- Ties a folded robot's upper arm to its base on the truck. The customer takes it off and keeps it for the next move.
- Datum: an M8 thread in a lug on the base, whose face looks to the robot's right.
- The other end is an M8 thread in the arm, 609.3 mm straight above. Its face looks left and lies 6 mm further right than the lug's face.
- It must come off toward the rear once both screws are slackened, so that no screw gets lost in the machine.
- Load: about 0.7 kN from the arm's weight, three times that on a bad road, so 2 kN, push or pull.
- Indoors, and on a covered truck.
- Below the lower thread 22 mm are free, down to the rough foot of the lug. Above the upper thread 25 mm are free on the way off to the rear, up to a stop buffer on the arm. Nothing else stands near it.
- One goes with each robot: 800 a year.

The two faces look at each other across 6 mm, so a straight flat bar of that thickness fits between them without a bend. It is laser cut from S235 and painted black.

Buckling decides whether 6 mm is enough. At 45 mm wide, I = 45 × 6³ / 12 = 810 mm⁴. Even with hinged ends the bar holds π² × 205,000 × 810 / 609² = 4.4 kN, twice the road load.

Each end has a 9 mm slot that opens to the front edge. With both screws slackened, the bar slides off to the rear. The slot leaves 18 mm of width behind the screw. There 2 kN gives 19 MPa of direct stress and 83 of bending in the bar's plane. Each clamped face also lies 3 mm off the bar's middle, which adds 56. That is about 160 MPa against a yield of 235.

The bar runs 16 mm past each screw. Only clamping keeps it from sliding off, so the screws must be tight before the truck leaves.

The model, in build123d:

```python
"""Arm post."""

import math
from collections import namedtuple
from functools import cache
from build123d import *

SHOULDER_HEIGHT, SHOULDER_OFFSET = 450, 180
POSE = {"J1": 0, "J2": -50, "J3": 70, "J4": 0, "J5": 70, "J6": 0}
UP = (0, 0, 1)
LEFT = (1, 0, 0)
PITCH = {3: 0.5, 4: 0.7, 5: 0.8, 6: 1, 8: 1.25, 10: 1.5, 16: 2}
TAP_DRILL = {3: 2.5, 4: 3.3, 5: 4.2, 6: 5, 8: 6.8, 10: 8.5, 16: 14}
CLEAR = {3: 3.4, 4: 4.5, 5: 5.5, 6: 6.6, 8: 9, 10: 11, 16: 18}
DRILL_POINT = 140
Round = namedtuple("Round", "name way at d depth over cored island lead", defaults=(0, 0, 0, 0, 0))
Oblong = namedtuple("Oblong", "name way at w h r depth over", defaults=(0, 0))


def facing(point, way):
    """The plane of a face: its x lies along the piece's x, or along z where the face looks sideways."""
    z = Vector(way).normalized()
    x = Vector(UP) if abs(z.X) > 0.1 else Vector(LEFT)
    return Plane(point, x_dir=x - z * x.dot(z), z_dir=z)


def polar(r, degrees):
    return r * math.cos(math.radians(degrees)), r * math.sin(math.radians(degrees))


def pitch_of(holes):
    return 1 if holes.kind == "fine" else PITCH[holes.d]


def drilled(holes):
    """Diameter and full depth of the drill that makes or prepares these holes."""
    if holes.kind in ("tap", "fine"):
        return holes.d - 1 if holes.kind == "fine" else TAP_DRILL[holes.d], holes.depth + holes.spare * pitch_of(holes)
    if holes.kind == "ream":
        return round(holes.d) - 0.2, holes.depth + 1.5
    return holes.d, holes.depth


def point_of(d):
    return d / 2 / math.tan(math.radians(DRILL_POINT / 2))


def turned(profile):
    """A solid of revolution about z from (radius, z) corners."""
    return Solid.revolve(Face(Wire.make_polygon([(r, 0, z) for r, z in profile])), 360, Axis.Z)


def cutter(feature):
    """The room that a feature takes, under z = 0."""
    if isinstance(feature, Oblong):
        return Solid.extrude(Pos(0, 0, -feature.depth) * oblong(feature.w, feature.h, feature.r), (0, 0, feature.depth + feature.over))
    r, depth = feature.d / 2, feature.depth
    if isinstance(feature, Round):
        inner, lead = feature.island / 2, feature.lead
        if inner:
            return turned([(inner, -depth), (r, -depth), (r, feature.over), *([(inner - lead - feature.over, feature.over), (inner, -lead)] if lead else [(inner, feature.over)])])
        return turned([(0, -depth), (r, -depth), *([(r, -lead), (r + lead, 0)] if lead else [(r, feature.over)]), (0, feature.over)])
    if feature.through or feature.kind == "sink":
        return turned([(0, 0), (r, 0), (r, -depth), (0, -depth)])
    core, deep = drilled(feature)
    step = [(r, -depth), (core / 2, -depth)] if core < feature.d else []
    return turned([(0, 0), (r, 0), *step, (core / 2, -deep), (0, -deep - point_of(core))])


def machine(features):
    """Cuts the features out of the part that is being built."""
    for feature in features:
        tool = cutter(feature)
        add([tool.moved(facing(p, feature.way).location) for p in feature.at], mode=Mode.SUBTRACT)


def outline_of(corners):
    """A face on the xy plane from (x, y) or (x, y, radius) corners."""
    face = Face(Wire.make_polygon([(*c[:2], 0) for c in corners]))
    for x, y, radius in (c for c in corners if len(c) > 2):
        face = face.fillet_2d(radius, [min(face.vertices(), key=lambda v: math.hypot(v.X - x, v.Y - y))])
    return face


def oblong(w, h, r):
    return outline_of([(u * w / 2, v * h / 2, r) for u, v in ((1, 1), (-1, 1), (-1, -1), (1, -1))])


def teardrop(a, ra, b, rb):
    """The face round two circles on the xy plane."""
    aim = math.degrees(math.atan2(b[1] - a[1], b[0] - a[0]))
    lean = math.degrees(math.acos((ra - rb) / math.dist(a, b)))
    on_a = [Vector(a) + Vector(polar(ra, aim + t)) for t in (lean, 180, -lean)]
    on_b = [Vector(b) + Vector(polar(rb, aim + t)) for t in (-lean, 0, lean)]
    return Face(Wire([Edge.make_three_point_arc(*on_a), Edge.make_line(on_a[2], on_b[0]), Edge.make_three_point_arc(*on_b), Edge.make_line(on_b[2], on_a[0])]))


POST = 45
POST_SHEET = 6
POST_Y = 222
POST_FOOT = 178
POST_TOP = SHOULDER_HEIGHT + (POST_Y + SHOULDER_OFFSET) / math.tan(math.radians(-POSE["J2"]))


def plate(face, thickness, holes=()):
    with BuildPart() as piece:
        extrude(face, thickness, UP)
        machine(holes)
    return piece.part


POST_END = 16


def open_slot(a, b, screw):
    """A brace slides off its slackened screws through these."""
    return teardrop(a, CLEAR[screw] / 2, b, CLEAR[screw] / 2)


def post_outline():
    length = POST_TOP - POST_FOOT
    return (Pos(length / 2, 0) * oblong(length + 2 * POST_END, POST, 4) - [open_slot((u, 0), (u, POST), 8) for u in (0, length)]).face()


@cache
def make_arm_post():
    """Ties the upper arm to the base for shipping. It is drawn lying: x runs up from the lower screw, y to the robot's front, and z to its left, from the arm's face to the lug's."""
    return plate(post_outline(), POST_SHEET)


result = make_arm_post()
```
